- Carries a drone's motor at the end of an arm tube and forms the lower half of the clamp on that tube.
- Datum: where the upright rotor axis crosses the tube's axis. These must be square to each other.
- Tube: 22 mm in diameter, undrilled, ending 35 mm from the rotor axis. A bush glued into this end has a flange, 21.6 mm in diameter, that reaches 4 mm beyond the tube, to 31 mm from the rotor axis, where its edge has a 0.8 mm chamfer.
- Clamp cap above the tube, from 28 to 71 mm out. Six M2.5 screws come down through it at 38, 51 and 64 mm, 13.5 mm to each side, and end 7 mm below the tube's axis.
- Motor: 40 mm base, its face 2 mm above the tube's axis; four M3 threads, 4.5 mm deep, on a 25 mm circle, for M3 × 8 screws from below.
- Three leads leave the motor 8 mm above the tube's axis and dip into the tube.
- A pressed 2 mm upright dowel, 33 mm out, enters a notch in the bush's flange; so it stops the tube and sets the motor upright about the tube's axis.
- Loads: 26 N up, 0.52 N m about the rotor axis.
- 80 a year.

Squareness matters more than strength here: 26 N at the rotor axis is a small load. I mill the piece from 6061-T6 and cut the motor seat and the half bore from the same side in one set-up.

The seat is a 44 mm disc, 4 mm thick, so an M3 × 8 screw enters the motor by 4 of its 4.5 mm. Two 2 mm ribs reach 9 mm below it and tie it to the sleeve. They are slotted to save weight.

The half bore ends 27 mm from the rotor axis, open at the top, so the leads drop into the tube. The parting face lies 0.3 mm below the tube's axis and lets the screws squeeze the tube. Each screw has a 5 mm boss with 8 mm of thread, of which it uses 6.7 mm.

The dowel's hole is 1.98 mm for a press fit. Under the tube 2 mm of floor remains, with a window in it.

CAD program (FreeCAD, mm):

```python
"""Mount saddle."""

import math
import FreeCAD as App
import Part
from FreeCAD import Vector

MOTOR_R = 550  # hub centre to rotor axis
M3_CLEAR = 3.4
TUBE_D = 22
TUBE_OUT = 515
DOWEL_AT = 2
DOWEL_SEAT = 1.98
SLEEVE_IN, SLEEVE_OUT, SLEEVE_WAIST, SLEEVE_H, SLEEVE_GAP = -71, -24, 25, 13, 0.3
SLEEVE_AT, SLEEVE_PITCH, SLEEVE_ROWS, BOSS_R = -51, 13, 27, 2.5  # three screws a side, each in a boss, all over the tube
SLEEVE_W, SLEEVE_THREAD, SLEEVE_DRILLED = SLEEVE_ROWS + 2 * BOSS_R, 8, 10.5
FLOOR_WINDOW = (22, 14)
GROOVE_END, GROOVE_BALL = -27, 6  # the half bore runs out round
FLANGE_T, FLANGE_W, FLANGE_IN, FLANGE_CORNER = 1.5, 35, -84, 4  # it stops short of the seat, which would hide it from the cutter
FLANGE_EAR_R, FLANGE_EAR_Y, FLANGE_EAR_HOLE = 3.5, 19, 3
TAIL_HOLE_D, TAIL_HOLES = 4.5, [(-78, -12), (-78, 12)]
SEAT_D, SEAT_T, SEAT_TOP, SEAT_BLEND = 44, 4, 2, 3
LOBE_R, LOBE_AT, LOBE_ANGLES, LOBE_HOLE = 4, 21, (-90, -45, 45, 90), 2.5
SEAT_HOLE, SEAT_VENT, SEAT_VENT_AT = 6, 8, 15
RIB_T, RIB_PITCH, RIB_END, RIB_LOW = 2, 9, 20.5, -11
RIB_SLOT_D, RIB_SLOT_H, RIB_SLOT_LOW, RIB_SLOT_X, RIB_SLOT_Y = 16, 5, -7.5, (-11, 8), 8.5
MOTOR_PCD = 25


def polar(r, angle):
    return r * math.cos(math.radians(angle)), r * math.sin(math.radians(angle))


def ring(pcd, count=4, start=45):
    return [polar(pcd / 2, start + k * 360 / count) for k in range(count)]


def grid(size, centre=(0, 0)):
    return [(centre[0] + i * size[0] / 2, centre[1] + j * size[1] / 2) for i in (-1, 1) for j in (-1, 1)]


SLEEVE_SCREWS = [(SLEEVE_AT + k * SLEEVE_PITCH, side * SLEEVE_ROWS / 2) for side in (-1, 1) for k in (-1, 0, 1)]
FLANGE_EARS = grid((2 * SLEEVE_PITCH, 2 * FLANGE_EAR_Y), (SLEEVE_AT, 0))
MOUNT_DOWEL = TUBE_OUT + DOWEL_AT - MOTOR_R


def arc(centre, p, q):
    """The short arc from p to q about a centre."""
    middle = ((p + q) * 0.5 - centre).normalize() * (p - centre).Length
    return Part.Arc(p, centre + middle, q).toShape()


def end_of(edges):
    return edges[-1].Vertexes[-1].Point


def face(edges):
    """The face inside a closed run of edges, given in order."""
    return Part.Face(Part.Wire(edges))


def symmetric(side, nose=None):
    """The face between a side at +y, drawn from the hub outwards, and its mirror image."""
    start, end = side[0].Vertexes[0].Point, end_of(side)
    other = [e.mirror(Vector(0, 0, 0), Vector(0, 1, 0)) for e in reversed(side)]
    back = Part.makeLine(Vector(start.x, -start.y, 0), start)
    if nose is None:
        nose = Part.makeLine(end, Vector(end.x, -end.y, 0))
    return face(side + [nose] + other + [back])


def lobe(centre, r, feet, blends):
    """A round lobe with a blend on each side; the blends are given by their feet and centres."""
    touch = [centre + (b - centre) * (r / (r + SEAT_BLEND)) for b in blends]
    return [arc(blends[0], feet[0], touch[0]), arc(centre, touch[0], touch[1]), arc(blends[1], touch[1], feet[1])]


def lobed(start, places, r):
    """A straight side from start, with round lobes blended into it."""
    edges = []
    for x, y in places:
        if y < 0:
            continue
        reach = math.sqrt((r + SEAT_BLEND) ** 2 - (start.y + SEAT_BLEND - y) ** 2)
        feet = [Vector(x - reach, start.y, 0), Vector(x + reach, start.y, 0)]
        edges.append(Part.makeLine(start, feet[0]))
        edges += lobe(Vector(x, y, 0), r, feet, [foot + Vector(0, SEAT_BLEND, 0) for foot in feet])
        start = feet[1]
    return edges


def saddle_outline():
    """From the last boss on, the sleeve has the width of the seat's neck."""
    side = lobed(Vector(SLEEVE_IN, SLEEVE_WAIST / 2, 0), SLEEVE_SCREWS, BOSS_R)[:-2]
    x, y = SLEEVE_SCREWS[-1]
    top = Vector(x, SLEEVE_W / 2, 0)
    side.append(arc(Vector(x, y, 0), end_of(side), top))
    side.append(Part.makeLine(top, Vector(SLEEVE_OUT, SLEEVE_W / 2, 0)))
    return symmetric(side)


def flange_outline():
    y = FLANGE_W / 2
    start = Vector(FLANGE_IN + FLANGE_CORNER, y, 0)
    corner = arc(start - Vector(0, FLANGE_CORNER, 0), Vector(FLANGE_IN, y - FLANGE_CORNER, 0), start)
    side = [corner] + lobed(start, FLANGE_EARS, FLANGE_EAR_R)
    side.append(Part.makeLine(end_of(side), Vector(SLEEVE_OUT, y, 0)))
    return symmetric(side)


def seat_outline(back=GROOVE_END):
    origin = Vector(0, 0, 0)
    blend_at = SEAT_D / 2 + SEAT_BLEND
    inward = SEAT_D / 2 / blend_at
    # the neck
    y = SLEEVE_W / 2
    blend = Vector(-math.sqrt(blend_at ** 2 - (y + SEAT_BLEND) ** 2), y + SEAT_BLEND, 0)
    foot = Vector(blend.x, y, 0)
    side = [Part.makeLine(Vector(back, y, 0), foot), arc(blend, foot, blend * inward)]
    # the lobes
    spread = math.degrees(math.acos((blend_at ** 2 + LOBE_AT ** 2 - (LOBE_R + SEAT_BLEND) ** 2) / (2 * blend_at * LOBE_AT)))
    for a in reversed(LOBE_ANGLES):
        if a > 0:
            blends = [Vector(*polar(blend_at, a + spread), 0), Vector(*polar(blend_at, a - spread), 0)]
            feet = [b * inward for b in blends]
            side.append(arc(origin, end_of(side), feet[0]))
            side += lobe(Vector(*polar(LOBE_AT, a), 0), LOBE_R, feet, blends)
    end = end_of(side)
    return symmetric(side, arc(origin, end, Vector(end.x, -end.y, 0)))


def rib_outline():
    """Both ribs, blended into the end of the sleeve."""
    low, high = (RIB_PITCH - RIB_T) / 2, (RIB_PITCH + RIB_T) / 2
    x = SLEEVE_OUT + SEAT_BLEND
    outer = [Vector(SLEEVE_OUT - 2, SLEEVE_W / 2, 0), Vector(SLEEVE_OUT, SLEEVE_W / 2, 0), Vector(SLEEVE_OUT, high + SEAT_BLEND, 0)]
    rib = [Vector(x, high, 0), Vector(RIB_END, high, 0), Vector(RIB_END, low, 0), Vector(x, low, 0)]
    side = Part.makePolygon(outer).Edges
    side.append(arc(Vector(x, high + SEAT_BLEND, 0), outer[-1], rib[0]))
    side += Part.makePolygon(rib).Edges
    side.append(arc(Vector(x, low - SEAT_BLEND, 0), rib[-1], Vector(SLEEVE_OUT, low - SEAT_BLEND, 0)))
    return symmetric(side)


def slot(x0, x1, y, d):
    """A slot along X, from end centre to end centre."""
    r = d / 2
    a, b = Vector(x0, y - r, 0), Vector(x1, y - r, 0)
    c, e = Vector(x1, y + r, 0), Vector(x0, y + r, 0)
    return face([
        Part.makeLine(a, b),
        Part.Arc(b, Vector(x1 + r, y, 0), c).toShape(),
        Part.makeLine(c, e),
        Part.Arc(e, Vector(x0 - r, y, 0), a).toShape(),
    ])


def prism(outline, z, height):
    return outline.translated(Vector(0, 0, z)).extrude(Vector(0, 0, height))


def pins(places, d, z, height):
    return [Part.makeCylinder(d / 2, height, Vector(x, y, z)) for x, y in places]


ribs = prism(rib_outline(), RIB_LOW, SEAT_TOP - SEAT_T - RIB_LOW)
for side in (-1, 1):
    ribs = ribs.cut(prism(slot(*RIB_SLOT_X, side * RIB_SLOT_Y, RIB_SLOT_D), RIB_SLOT_LOW, RIB_SLOT_H))

flange = prism(flange_outline(), -SLEEVE_H, FLANGE_T)
flange = flange.cut(pins(TAIL_HOLES, TAIL_HOLE_D, -SLEEVE_H, FLANGE_T) + pins(FLANGE_EARS, FLANGE_EAR_HOLE, -SLEEVE_H, FLANGE_T))

sleeve = prism(saddle_outline(), -SLEEVE_H, SLEEVE_H - SLEEVE_GAP)

seat = prism(seat_outline(), SEAT_TOP - SEAT_T, SEAT_T)
for places, d in (
    ([(0, 0)], SEAT_HOLE),
    (ring(MOTOR_PCD), M3_CLEAR),
    (ring(2 * SEAT_VENT_AT, 2, 90), SEAT_VENT),
    ([polar(LOBE_AT, a) for a in LOBE_ANGLES], LOBE_HOLE),
):
    seat = seat.cut(pins(places, d, SEAT_TOP - SEAT_T, SEAT_T))

saddle = ribs.fuse(flange).fuse(sleeve).fuse(seat).removeSplitter()

ball = Vector(GROOVE_END - GROOVE_BALL, TUBE_D / 2 - GROOVE_BALL, 0)
ball_start = ball + Vector(GROOVE_BALL, 0, 0)
ball_end = ball + Vector(0, GROOVE_BALL, 0)
groove = Part.makePolygon([ball_end, Vector(FLANGE_IN, TUBE_D / 2, 0), Vector(FLANGE_IN, 0, 0), Vector(GROOVE_END, 0, 0), ball_start]).Edges
groove.append(arc(ball, ball_start, ball_end))
saddle = saddle.cut(face(groove).revolve(Vector(0, 0, 0), Vector(1, 0, 0), 360))

saddle = saddle.cut(pins(SLEEVE_SCREWS, 2.5, -SLEEVE_GAP - SLEEVE_THREAD, SLEEVE_THREAD))  # M2.5
saddle = saddle.cut(pins(SLEEVE_SCREWS, 2.05, -SLEEVE_GAP - SLEEVE_DRILLED, SLEEVE_DRILLED))

reach = (FLOOR_WINDOW[0] - FLOOR_WINDOW[1]) / 2
saddle = saddle.cut(prism(slot(SLEEVE_AT - reach, SLEEVE_AT + reach, 0, FLOOR_WINDOW[1]), -SLEEVE_H, SLEEVE_H))
saddle = saddle.cut(pins([(MOUNT_DOWEL, 0)], DOWEL_SEAT, -SLEEVE_H, SLEEVE_H))

result = saddle.removeSplitter()
Part.show(result)
```
